An imaging cabinet offers three views under its lens: open, filter one and filter two. This part swings the filters into place.

Origin: the pivot. The optical axis lies 75 mm to its left.

- Pivot shaft: a stub 8 mm across with flats 6 mm apart, 3.8 mm long, under a 9.84 mm shoulder; an M4 thread in its end.
- Two filter rings, 55 mm outside and 4 mm deep, each hang by a 58 mm flange. With its filter a ring weighs 22 g.
- In the open view a 50 mm circle about the axis stays clear.
- A sprung acetal ball, 3.5 mm, presses down 24 mm behind the pivot: about 10 N in a place, up to 13 N between. Each place holds until a finger, 58 mm from the pivot, pushes with about 5.5 N.
- A fixed 6 mm pin, 24 mm in front of the pivot, ends the swing both ways.
- The chamber's front wall is 90 mm from the pivot.
- 1,000 a year, indoors.

Everything here lies in one plane: two seats, three detents and a stop. So the carrier is a flat 4 mm plate of 5052 aluminium, laser cut, with the detent holes drilled in a jig and the surface hard anodised against the ball's wear.

The places are 48° apart. That puts the seats 2 x 75 x sin 24° = 61 mm apart and leaves 5.8 mm of metal between their 55.2 mm holes. In the open view the nearest edge is 29 mm from the axis, clear of the 25 mm needed. At the far end of the swing the plate reaches 88 mm forward, inside the 90 mm.

The ball drops into 2.5 mm holes and meets their edge at 45.6°: 10 x tan 45.6° x 24/58 = 4.2 N at the finger, before friction.

An arc slot 6.4 mm wide runs over the pin for 96°, so its ends stop the swing at the outer places.

The plate is 0.2 mm thicker than the stub is long, so a screw and washer clamp it to the shoulder.

The part in CadQuery (millimetres):

```python
"""Filter carrier. About its pivot, in the open place"""

import math
import cadquery as cq

PIVOT_X, FILTER_STEP = 75, 48  # three places: open, filter one and filter two
FILTER_RING = 55
FILTER_SWING = 2 * FILTER_STEP
FILTER_SEATS = [(-PIVOT_X * math.cos(a), PIVOT_X * math.sin(a)) for a in map(math.radians, (FILTER_STEP, FILTER_SWING))]
ARM = 4
STUB_D = 8
STUB_FLAT = 3
DETENT_R = 24
DIMPLE_D = 2.5
PIN_D = 6


DIMPLES = [(DETENT_R * math.sin(a), DETENT_R * math.cos(a)) for a in map(math.radians, (0, FILTER_STEP, FILTER_SWING))]


def keyed(play):
    """The shaft's stub, a round with two flats, grown all round by play."""
    flats = cq.Workplane("XY").rect(2 * (STUB_FLAT + play), 20).extrude(-ARM)
    return cq.Workplane("XY").circle(STUB_D / 2 + play).extrude(-ARM).intersect(flats)


def polar(r, angle):
    a = math.radians(angle)
    return (r * math.cos(a), r * math.sin(a))


# hub, arms and the web between them
body = cq.Workplane("XY").circle(DETENT_R + 9).extrude(-ARM)
for angle in (180 - FILTER_SWING, 180 - FILTER_STEP):
    arm = cq.Workplane("XY").center(PIVOT_X / 2, 0).rect(PIVOT_X, 30).extrude(-ARM)
    body = body.union(arm.rotate((0, 0, 0), (0, 0, 1), angle))
body = body.union(cq.Workplane("XY").polyline([(0, 0), *FILTER_SEATS[::-1]]).close().extrude(-ARM))

# filter seats
for x, y in FILTER_SEATS:
    body = body.union(cq.Workplane("XY").center(x, y).circle(FILTER_RING / 2 + 4.5).extrude(-ARM))
body = body.cut(cq.Workplane("XY").pushPoints(FILTER_SEATS).circle(FILTER_RING / 2 + 0.1).extrude(-ARM))

# pivot and detent dimples
body = body.cut(keyed(0.1))
body = body.cut(cq.Workplane("XY").pushPoints(DIMPLES).circle(DIMPLE_D / 2).extrude(-ARM))

# arc slot for the stop pin
start, middle, end = 270 - FILTER_SWING, 270 - FILTER_SWING / 2, 270
inner = DETENT_R - (PIN_D + 0.4) / 2
outer = DETENT_R + (PIN_D + 0.4) / 2
stroke = (
    cq.Workplane("XY")
    .moveTo(*polar(outer, start))
    .threePointArc(polar(outer, middle), polar(outer, end))
    .tangentArcPoint(polar(inner, end), relative=False)
    .threePointArc(polar(inner, middle), polar(inner, start))
    .tangentArcPoint(polar(outer, start), relative=False)
    .close()
    .extrude(-ARM)
)

result = body.cut(stroke)
```
